- Job: the lower plate of a rope junction. Four rope arms swivel between it and an upper plate, and the whole flying camera dolly hangs from it.
- Datum: the top face and axis of the hub below, 36 mm across. The hub has a 16 mm pilot 4 mm high, a 4 mm dowel standing 4 mm proud at 13 mm radius and 0°, an M8 thread in the middle and four M5 threads at 13 mm radius, on the diagonals.
- Arms: on 8 mm upright pins at 30 mm radius, on the same diagonals. Each arm with its bushes is 26 mm deep, reaches 9.4 mm behind its pin and must swing freely by 45° each way.
- Upper plate: has a round seat 36 mm across and 2 mm deep, and the same screw pattern.
- Load: with one rope at full pull, its pin pushes 0.5 kN on this piece and 1.7 kN on the upper plate.
- Outdoors, in rain. 12 a year.

The two plates have to stay parallel and their pin holes in line, so the spacer between them is made in one piece with the lower plate. It is a 36 mm boss, 36.2 mm high in all: 8 mm of plate, 26.2 mm of room for the arms, and 2 mm that enters the upper plate's seat. The arms get 0.2 mm of end play and clear the boss by 2.6 mm as they swing.

The upper plate's 1.7 kN bends the boss at its root: 1.7 kN × 30 mm = 51 N m, about 12 MPa with the five screw holes taken off.

It is milled from 7075 plate, and the pin holes are reamed in the set-up that cuts the boss. Two crossed lobes 22 mm wide leave 7 mm of metal beside each pin, with 12 mm fillets between them. Below, a 16 mm bore and a dowel hole place it on the hub. All five screws run right through the boss.

CAD program (FreeCAD, mm):

```python
"""Spider."""

import math
import FreeCAD as App
import Part
from FreeCAD import Vector

THREADS = {2.5: (0.45, 2.05, 2.9, 5), 3: (0.5, 2.5, 3.4, 6), 4: (0.7, 3.3, 4.5, 7.5), 5: (0.8, 4.2, 5.5, 9.5), 6: (1, 5, 6.6, 11), 8: (1.25, 6.8, 9, 14)}
SLIP, LEAD_IN = 0.04, 0.5  # clearance of a pilot, taken off the shaft; chamfer at a seat's mouth
DOWEL = 4
PIN_FIT = 0.02  # a pin's hole is reamed this much over
HUB_TOP = 38
HUB_PILOT = 16
HUB_SCREW_R = 13
SPIDER_T, SPIDER_BOSS, SPIDER_LOBE, SWIVEL_R, SWIVEL_PIN = 8, 36, 22, 30, 8
BUSH_T = 1
ARM_DEPTH = 24
ARM_FOOT = HUB_TOP + SPIDER_T + BUSH_T + 0.2
CAP_Z = ARM_FOOT + ARM_DEPTH + BUSH_T
UP, DOWN = Vector(0, 0, 1), Vector(0, 0, -1)


def polar(radius, angle):
    return radius * math.cos(math.radians(angle)), radius * math.sin(math.radians(angle))


def ring_of(radius, count, start=0):
    return [polar(radius, start + 360 * k / count) for k in range(count)]


def bore(d, depth, mouth, way=DOWN):
    """A plain hole, drilled this way from its mouth."""
    return Part.makeCylinder(d / 2, depth, mouth, way)


def drilled(d, depth, mouth, way=DOWN):
    """A blind hole that ends in the drill's point."""
    point = Part.makeCone(d / 2, 0, 0.3 * d, mouth + way * depth, way)
    return bore(d, depth, mouth, way).fuse(point)


def seat(d, depth, mouth, way=DOWN):
    """A bore with a lead-in."""
    lead_in = Part.makeCone(d / 2 + LEAD_IN, d / 2, LEAD_IN, mouth, way)
    return bore(d, depth, mouth, way).fuse(lead_in)


def dowel_hole(depth, mouth, way=DOWN):
    """Reamed; the drill goes a little deeper."""
    return bore(DOWEL + PIN_FIT, depth, mouth, way).fuse(drilled(DOWEL - 0.2, depth + 1, mouth, way))


def clear(m, depth, mouth, way=DOWN):
    """A screw's clearance hole."""
    return bore(THREADS[m][2], depth, mouth, way)


SWIVELS, HUB_SCREWS = ring_of(SWIVEL_R, 4, 45), ring_of(HUB_SCREW_R, 4, 45)


def spider_outline():
    """Four round-ended lobes, with a fillet between each two."""
    r, fillet = SPIDER_LOBE / 2, 12
    c = r + fillet
    mid = c - fillet * math.sqrt(0.5)
    edges = []
    for angle in (45, 135, 225, 315):
        turn = App.Rotation(UP, angle)
        start, tip, end, fillet_start, fillet_mid, fillet_end, following = [
            turn.multVec(Vector(x, y, 0))
            for x, y in (
                (SWIVEL_R, -r),
                (SWIVEL_R + r, 0),
                (SWIVEL_R, r),
                (c, r),
                (mid, mid),
                (r, c),
                (r, SWIVEL_R),
            )
        ]
        edges += [
            Part.Arc(start, tip, end).toShape(),
            Part.LineSegment(end, fillet_start).toShape(),
            Part.Arc(fillet_start, fillet_mid, fillet_end).toShape(),
            Part.LineSegment(fillet_end, following).toShape(),
        ]
    return Part.Face(Part.Wire(edges))


height = CAP_Z + 2 - HUB_TOP
spider = spider_outline().extrude(Vector(0, 0, SPIDER_T))
spider = spider.fuse(Part.makeCylinder((SPIDER_BOSS - SLIP) / 2, height)).removeSplitter()

holes = [clear(8, height, Vector(0, 0, height))]
holes += [clear(5, height, Vector(x, y, height)) for x, y in HUB_SCREWS]
holes += [bore(SWIVEL_PIN, SPIDER_T, Vector(x, y, SPIDER_T)) for x, y in SWIVELS]
holes.append(seat(HUB_PILOT, 5, Vector(0, 0, 0), UP))
holes.append(dowel_hole(5, Vector(HUB_SCREW_R, 0, 0), UP))
for hole in holes:
    spider = spider.cut(hole)

result = spider.removeSplitter()
Part.show(result)
```
